Control enclosure on top of a mixer's motor. Datum: the motor's top face on its axis; y points back.

- Motor: 92 mm across; M4 pillars screw in at x ±38. A 36 mm wheel spins at 1.5 to 3 mm height. Earth terminal at (17, 23).
- Power board: 86 mm wide, underside at 10 mm, clamped by the pillars.
- Display board: 62 × 38 × 1.6 mm, upright, front face at y -31, lower edge at 6 mm.
- Front films, centred at 23 mm height: panel 67 × 30 mm, window behind it 37 × 21 mm, each 0.5 mm. They curve round an axis leaning 6.5 degrees; panel's inner radius 48 mm.
- Keys at x ±25.5 with 7 × 15 mm feet.
- C14 inlet, 27 × 31 mm body, centre 26 mm high, snaps into a flat 2.5 mm wall at the back.
- A lid closes the top at 47 mm.
- Cooling air enters here, away from the user.
- Mains inside; ethanol outside. 1,000 a year.

Mains parts call for a flame-retardant insulator, and the many seats call for moulding, so this is V0 ABS with walls of 2.5 mm. That is also what the inlet's barbs need.

The body flares from 93 mm at the motor to 104 mm at the top. This gives room for the boards and lets the core draw upward. The back is cut flat at 44.5 mm for the inlet.

The floor has a 67 mm opening for the wheel and the air, widened at the earth terminal. Two hollow bosses set the power board at 10 mm, and the pillars clamp board and cap to the motor together. Forked ribs with flared slots catch the display board's lower edge; two stops hold its ends.

In front, stepped recesses take window and panel, so the films lie nearly flush. Key openings leave 0.3 mm all round. Ten slots, 11 × 3 mm, beside the inlet admit the air.

One mould slide forms the front, another the back.

CAD program (CadQuery, mm):

```python
"""Cap."""

import cadquery as cq

EARTH_AT = (17, 23)
CAP_D, CAP_WAIST, CAP_TOP_D, CAP_H, CAP_BACK, WALL = 93, 97.5, 104, 47, 44.5, 2.5
CAP_OPENING = 67
PILLAR_X = 38
BOARD_Z = 10
BOARD_T = 1.6
DISPLAY_BOARD_W = 62
DISPLAY_BOARD_Y = -29.4
DISPLAY_BOARD_Z = 6
FORK_X, FORK_DEPTH, FORK_LEAD_IN = 23.5, 6.5, 2.5
PANEL_W, PANEL_H, PANEL_Z, PANEL_R, PANEL_LEAN, FILM = 67, 30, 23, 48, 6.5, 0.5
WINDOW_W, WINDOW_H, WINDOW_LAP = 33, 17, 2
KEY_X = 25.5
KEY_W = 7
KEY_FOOT_H = 15
INLET_W, INLET_H, INLET_Z = 27, 31, 26  # IEC 60320 C14 with fuse drawer
PILLAR_AT = [(-PILLAR_X, 0), (PILLAR_X, 0)]
KEY_AT = [(-KEY_X, 0), (KEY_X, 0)]
PANEL_PLANE = cq.Plane.named("XZ", origin=(0, 0, PANEL_Z))


def recess(outline, radius, depth):
    """What an outline, seen from the front, cuts from a shell round the panel's leaning axis."""
    shell = (
        cq.Workplane()
        .circle(radius + depth)
        .circle(radius)
        .extrude(40, both=True)
        .rotate((0, 0, 0), (1, 0, 0), PANEL_LEAN)
        .translate((0, 0, PANEL_Z))
    )
    return shell.intersect(cq.Workplane(PANEL_PLANE).placeSketch(outline).extrude(60))


def cap_body(wall=0):
    """The flared body with its flat back; with a wall, the room inside it."""
    body = (
        cq.Workplane("XZ")
        .lineTo(CAP_D / 2 - wall, 0)
        .spline([(CAP_WAIST / 2 - wall, CAP_H / 2), (CAP_TOP_D / 2 - wall, CAP_H)], includeCurrent=True)
        .lineTo(0, CAP_H)
        .close()
        .revolve(360, (0, 0, 0), (0, 1, 0))
    )
    back = cq.Plane((0, CAP_BACK - wall, INLET_Z), xDir=(1, 0, 0), normal=(0, -1, 0.01 if wall else 0))
    return body.cut(cq.Workplane(back).rect(2 * CAP_TOP_D, 2 * CAP_TOP_D).extrude(-CAP_D))


def fork(foot):
    """Two ribs that stand on a floor at z = 0, with flared slots for the display board's edge at z = foot."""
    top, half = foot + FORK_DEPTH, BOARD_T / 2 + 0.1
    flank = [(half, foot), (half + 0.05, top - FORK_LEAD_IN), (half + FORK_LEAD_IN, top)]
    slots = (
        cq.Workplane("YZ")
        .polyline(flank + [(-y, z) for y, z in flank[::-1]])
        .close()
        .extrude(DISPLAY_BOARD_W / 2, both=True)
    )
    ribs = cq.Workplane().pushPoints([(-FORK_X, 0), (FORK_X, 0)]).rect(1.8, 9).extrude(top, taper=1)
    return ribs.cut(slots)


room = cap_body(WALL).cut(cq.Workplane().box(2 * CAP_TOP_D, 2 * CAP_TOP_D, 2 * WALL))
cap = cap_body().cut(room)
cap = cap.faces(cq.selectors.NearestToPointSelector((0, 0, WALL))).edges().fillet(0.7)

# air inlets
for x in (-28.5, 28.5):
    for z in (-12, -6, 0, 6, 12):
        cap = cap.cut(cq.Workplane("XZ", origin=(x, 20, INLET_Z + z)).slot2D(11, 3).extrude(-40))
inlet = cq.Sketch().rect(INLET_W + 0.4, INLET_H + 0.4).vertices().fillet(0.5).reset()
cap = cap.cut(cq.Workplane("XZ", origin=(0, 20, INLET_Z)).placeSketch(inlet).extrude(-40))

cap = cap.cut(cq.Workplane().circle(CAP_OPENING / 2).extrude(WALL))
# room for the earth's ring terminal
cap = cap.cut(cq.Workplane().center(EARTH_AT[0] + 6, EARTH_AT[1]).slot2D(12 + 9, 9).extrude(WALL))

pillar = cq.Solid.makeCone(4.3, 4.1, BOARD_Z)
bore = cq.Solid.makeCone(2.15, 2.25, BOARD_Z)
for x, y in PILLAR_AT:
    cap = cap.union(cq.Workplane(obj=pillar.translate(cq.Vector(x, y, 0))))
    cap = cap.cut(cq.Workplane(obj=bore.translate(cq.Vector(x, y, 0))))

cap = cap.union(fork(DISPLAY_BOARD_Z - WALL).translate((0, DISPLAY_BOARD_Y - BOARD_T / 2, WALL)))
stop_x = (DISPLAY_BOARD_W + 3) / 2
cap = cap.union(
    cq.Workplane(origin=(0, DISPLAY_BOARD_Y - BOARD_T / 2, WALL))
    .pushPoints([(-stop_x, 0), (stop_x, 0)])
    .rect(2.9, 1.8)  # stops for the display board's ends
    .extrude(BOARD_Z - WALL, taper=1)
)

for width, height, radius in (
    (PANEL_W, PANEL_H, PANEL_R),
    (WINDOW_W + 2 * WINDOW_LAP, WINDOW_H + 2 * WINDOW_LAP, PANEL_R - FILM),
):
    seat = cq.Sketch().rect(width + 0.6, height + 0.6).vertices().fillet(2).reset()
    cap = cap.cut(recess(seat, radius, 4))

window = cq.Sketch().rect(WINDOW_W, WINDOW_H).vertices().fillet(1).reset()
cap = cap.cut(cq.Workplane(PANEL_PLANE).placeSketch(window).extrude(CAP_D))
key = cq.Sketch().rect(KEY_W + 0.6, KEY_FOOT_H + 0.6).vertices().fillet(1).reset()
for x, y in KEY_AT:
    cap = cap.cut(cq.Workplane(PANEL_PLANE).placeSketch(key).extrude(CAP_D).translate((x, 0, y)))

result = cap
```
